Two hand-turned screws carry the front of an aiming head and set its height and roll. Each stands on a plain anodised aluminium base.

- It turns in a bronze bush, M10 x 1.5, 20 mm long. The bush's lower end is the datum.
- The base lies 14 to 43 mm below the datum, depending on the setting, and the screw must engage the whole bush throughout.
- The bar round the bush reaches 50.8 mm above the datum. A knob goes on above it, with a blind M10 thread 18 mm deep and an M5 set screw 6.5 mm from its open end.
- Load: 0.7 kN in use, 1.0 kN at proof.
- The head tilts up to 4.4°, and its front is pushed sideways with the screws standing on the base.
- Torque at most 3 N m; the setting must hold by itself.
- Clean-room air, wiped with water and isopropanol. No plating that flakes.
- 120 a year.

Length follows from the highest setting: 43 mm down to the base, 50.8 mm of bar and 18 mm inside the knob make 111.8 mm. The screw is 112.5 mm long.

The lower end is a ball of radius 3.9 mm, because a flat end would stand on its edge once the head tilts. The tip is 7.8 mm in diameter, less than the thread's core, so it passes through the bush at assembly. It is 10 mm long. With the base only 14 mm away, full thread still runs through the bush.

I turn it from 17-4PH in condition H1150 and passivate it; it runs against bronze and needs no plating. The thread takes 700 N x 4.5 mm x 0.28 = 0.9 N m to turn under load. It climbs at 3°, below its friction angle, so it stays put. A flat 1 mm deep takes the knob's set screw.

The weak spot is the base: at 1.0 kN the tip dents it about 1.2 mm across, and it scuffs the surface when pushed sideways.

The part in build123d (millimetres):

```python
"""Jack screw. z = 0 is the centre of the ball tip."""

from build123d import *

M10 = 10
THREAD_CHAMFER = 1
JACK_L = 112.5
TIP_D = 7.8
TIP_L = 10
KNOB_BORE = 18
KNOB_SET_Z = 6.5
FLAT_DEPTH, FLAT_L = 1, 9.6  # each knob's set screw bears on a flat
ON_FLOOR = (Align.CENTER, Align.CENTER, Align.MIN)
JACK_KNOB_Z = JACK_L - TIP_D / 2 - KNOB_BORE


def screw_flat(d, z, length=FLAT_L, depth=FLAT_DEPTH):
    return Pos(d / 2, 0, z) * Box(2 * depth, d, length, mode=Mode.PRIVATE)


with BuildPart() as screw:
    with Locations((0, 0, TIP_L - TIP_D / 2)):
        Cylinder(M10 / 2, JACK_L - TIP_L, align=ON_FLOOR)
    chamfer(screw.edges().filter_by(GeomType.CIRCLE), THREAD_CHAMFER)
    Cylinder(TIP_D / 2, TIP_L, align=ON_FLOOR)
    Sphere(TIP_D / 2)
    add(screw_flat(M10, JACK_KNOB_Z + KNOB_SET_Z), mode=Mode.SUBTRACT)

result = screw.part
```
